Twenty spacers hang the deck of a cargo drone under its centre frame, and I'd like you to design the spacer.

The two plates face each other 37 mm apart. From above, an M5 screw comes through the frame and reaches 9 mm past the frame plate's lower face. From below, an M5 screw reaches 8 mm past the deck's upper face. Both lie on the spacer's axis.

At full thrust the cargo and batteries can pull one spacer with 0.7 kN, if only the nearest four share the load. The fitter has to hold it while tightening either screw, with one hand between the plates. It lives outdoors in vibration. That makes 1,200 a year.

With 1,200 a year and a fitter who must hold the part, hexagon bar is the natural stock: the spanner flats come free. I use 10 mm across flats in 6061-T6. It is parted to 37 mm on the lathe, faced, chamfered and tapped at both ends. Round bar would need flats milled afterwards.

Each end has 13 mm of M5 thread, so neither the 9 mm nor the 8 mm of screw can bottom. The core holes run 2 mm deeper for the tap. The two holes leave 7 mm of solid metal between them, so they stay separate.

Round the thread there remain 87 − 20 = 67 mm² of metal, and 0.7 kN gives 10 MPa. Strength is no issue; the size comes from the thread and the spanner.

The chamfers take the corners down to a round face of 9.6 mm, which leaves no burr to lift the plate.

CAD program (FreeCAD, mm):

```python
"""Deck post."""

import math
import FreeCAD as App
import Part
from FreeCAD import Vector


def cos(degrees):
    return math.cos(math.radians(degrees))


def sin(degrees):
    return math.sin(math.radians(degrees))


PITCH = {3: 0.5, 4: 0.7, 5: 0.8, 6: 1.0, 8: 1.25}  # ISO metric coarse threads
PLATE_T = 3
PLATE_GAP = 60
DECK_TOP = -70
POST_FLATS, POST_THREAD = 10, 13
POST_L = -PLATE_GAP / 2 - PLATE_T - DECK_TOP
Z = Vector(0, 0, 1)


def core_depth(m, depth):
    return depth + 2.5 * PITCH[m]


def blind_thread(part, m, at, way, depth):
    """A tapped blind hole, with the core hole that runs on under the thread."""
    part = part.cut(Part.makeCylinder(m / 2, depth, at, way))
    return part.cut(Part.makeCylinder((m - PITCH[m]) / 2, core_depth(m, depth), at, way))


def turn(profile):
    """Revolves corners (radius, z) about z."""
    points = [Vector(r, 0, z) for r, z in profile]
    face = Part.Face(Part.makePolygon(points + points[:1]))
    return face.revolve(Vector(0, 0, 0), Z, 360)


def post_profile(length):
    """What the lathe leaves of a hexagon bar: its corners are chamfered down to the flats."""
    r = POST_FLATS / 2 - 0.2
    return [(0, 0), (r, 0), (r + 1, 1), (r + 1, length - 1), (r, length), (0, length)]


def post(length):
    part = hexagon(POST_FLATS, length).common(turn(post_profile(length)))
    part = blind_thread(part, 5, Vector(0, 0, 0), Z, POST_THREAD)
    return blind_thread(part, 5, Vector(0, 0, length), -Z, POST_THREAD)


def hexagon(flats, length):
    r = flats / 2 / cos(30)
    points = [Vector(r * cos(a), r * sin(a), 0) for a in range(0, 360, 60)]
    return Part.Face(Part.makePolygon(points + points[:1])).extrude(Z * length)


result = post(POST_L)
Part.show(result)
```
